An electric motor stands upright on a mower deck and drives two cutter spindles by one V-belt. This is the wheel on its shaft. Heights are measured down from the motor's flange.

- Belt: section B, 17 × 11 mm, centre plane at 13 mm.
- The cutters must turn at the motor's 2,800 rpm. Their wheels have a datum diameter of 160 mm.
- Shaft: 24 mm diameter with a seat 22 mm long, below a 33 mm shoulder at 1.5 mm. Its key is 8 mm wide and 20 mm long and stands 3 mm proud.
- A 40 mm washer and an M10 screw in the shaft's end hold the wheel against the shoulder.
- The motor's four posts leave a circle of 248 mm free.
- Torque 34 N m, peaks of 60 N m.
- Dust and clippings. 250 a year.

Equal speed means an equal datum diameter, 160 mm, which makes the rim 167 mm for a B belt. The groove has the 34° that belongs to this section and diameter. A B groove is 14 mm wide at its datum diameter, which makes this one 16.1 mm wide at the rim. With the belt's own 17 mm there, the datum width would lie at 157 mm, not 160. The groove is 15 mm deep, so the belt wedges on its flanks, with its back 1 mm proud of the rim, and stays 5 mm off the bottom. The cutters' wheels are still drawn 17 mm wide at the rim. Their designer is asked to narrow them to 16.1 mm too, or the speeds will differ by 2%.

The flange is close above, so the wheel has no hub. It is a plain disc 23 mm wide, centred on the belt, with 1.5 mm left to the flange. It is 1 mm longer than the shaft's seat, so the washer clamps the wheel and not the shaft's end.

At this volume it is turned from an S235 billet, and the 8 mm keyway is broached through. A 60 N m peak puts 60 / 0.012 = 5 kN on the key. Over 3 × 20 mm that is 83 MPa, which S235 carries. The web stays solid. Its faces could be recessed between bore and groove, but that would only save weight, which isn't limited here, and take more turning.

CAD program (build123d, mm):

```python
"""Motor pulley. z runs up, and the motor's flange lies at z = 33."""

import math
from build123d import *

DECK_TOP = 246
DOUBLER_T = 6
DOUBLER_TOP = DECK_TOP + DOUBLER_T
HOUSING_FLANGE_T = 8
PULLEY_BORE = 24
PULLEY_R = 83.5
RIM_W = 23
BELT_Z = 280
GROOVE_W = 16.1  # at the rim, which makes it 14 at the datum diameter of 160
BELT_T = 11
GROOVE_ANGLE = 34


def outline(points, mode=Mode.ADD):
    """A polygon through the points, whichever way round they run."""
    points = list(points)
    area = sum(a[0] * b[1] - a[1] * b[0] for a, b in zip(points, points[1:] + points[:1]))
    return Polygon(*(points if area > 0 else points[::-1]), align=None, mode=mode)


def block(x, y, z, mode=Mode.ADD):
    """A box between pairs of coordinates."""
    with Locations((sum(x) / 2, sum(y) / 2, sum(z) / 2)):
        Box(abs(x[1] - x[0]), abs(y[1] - y[0]), abs(z[1] - z[0]), mode=mode)


def turned(profile):
    """A profile of radii and heights, revolved about z."""
    with BuildPart() as part:
        with BuildSketch(Plane.XZ):
            outline(profile)
        revolve(axis=Axis.Z)
    return part.part


HOUSING_TOP = DOUBLER_TOP + HOUSING_FLANGE_T
SPINDLE_KEY, PULLEY_KEYWAY = (8, 7, 22), PULLEY_BORE / 2 + 3.3  # DIN 6885 A
PULLEY_H = BELT_Z + RIM_W / 2 - HOUSING_TOP


def wedge_half(depth):
    return GROOVE_W / 2 - depth * math.tan(math.radians(GROOVE_ANGLE / 2))


hub = [(PULLEY_R, PULLEY_H - RIM_W)]

middle, bore, depth = BELT_Z - HOUSING_TOP, PULLEY_BORE / 2 + 0.02, BELT_T + 4
groove = [(PULLEY_R - d, middle + s * wedge_half(d)) for s, d in ((-1, 0), (-1, depth), (1, depth), (1, 0))]
with BuildPart() as pulley:
    add(turned([(bore, hub[0][1]), *hub, *groove, (PULLEY_R, PULLEY_H), (bore, PULLEY_H)]))
    block((0, PULLEY_KEYWAY), (-SPINDLE_KEY[0] / 2, SPINDLE_KEY[0] / 2), (0, PULLEY_H), Mode.SUBTRACT)

result = pulley.part
```
